For range checks with the shell off, our robot needs a holder for an upright aerial rod beside its receiver. One a year.

The rod is 3 mm thick and is pushed in and pulled out by hand. The holder goes into a 5.93 mm reamed hole in a nylon deck, 3 mm thick and hollow below. The receiver's wall is 10 mm from the hole's centre. The holder must stay put when the rod is pulled out, and must not disturb the radio. It only bears the rod's weight and the brush of a hand, as no rod is fitted during a bout.

It should not be metal next to an aerial, and it must grip a reamed hole, so I turn it from acetal bar, which holds its size well.

The stem is 6 mm in diameter, 0.07 mm tight in the deck. It is 4 mm long, so it passes right through the 3 mm deck, and its end is chamfered for pressing in.

Above the deck the body is 8 mm in diameter. Its shoulder sits on the deck and keeps the socket square, and 6 mm stay free to the receiver. It is 12 mm high, so that with the top 2 mm of the stem the rod is guided over 14 mm and stands upright.

The bore is 3.2 mm, an easy fit for the rod, and ends 14 mm below the top. All the way through, it would let dust fall out below, but also the rod: nothing would bear its weight, and it would slide into the hollow under the deck. So the last 2 mm are a floor for the rod to stand on, with only a 2 mm hole for the dust. A 0.6 mm chamfer takes the sharp edge off the top.

The model, in build123d:

```python
"""Aerial socket."""

from build123d import *

FLOOR = 3
BUSH_D = 8
BUSH_H = 12
BUSH_STEM = 6
BUSH_BORE = 3.2
BUSH_DEPTH = 14  # of the bore, from the top; the rod stands on its floor
DUST_HOLE = 2  # through the floor, too small for the 3 mm rod


def turned(profile):
    """A solid of revolution about z, from (radius, z) corners."""
    with BuildPart(mode=Mode.PRIVATE) as body:
        with BuildSketch(Plane.XZ):
            Polygon(*profile, align=None)
        revolve(axis=Axis.Z)
    return body.part


BUSH_PROFILE = [(BUSH_STEM / 2 - 0.4, -FLOOR - 1), (BUSH_STEM / 2, -FLOOR - 0.6), (BUSH_STEM / 2, 0), (BUSH_D / 2, 0), (BUSH_D / 2, BUSH_H - 0.6), (BUSH_D / 2 - 0.6, BUSH_H)]

with BuildPart() as socket:
    add(turned([*BUSH_PROFILE, (BUSH_BORE / 2, BUSH_H), (BUSH_BORE / 2, BUSH_H - BUSH_DEPTH), (DUST_HOLE / 2, BUSH_H - BUSH_DEPTH), (DUST_HOLE / 2, -FLOOR - 1)]))

result = socket.part
```
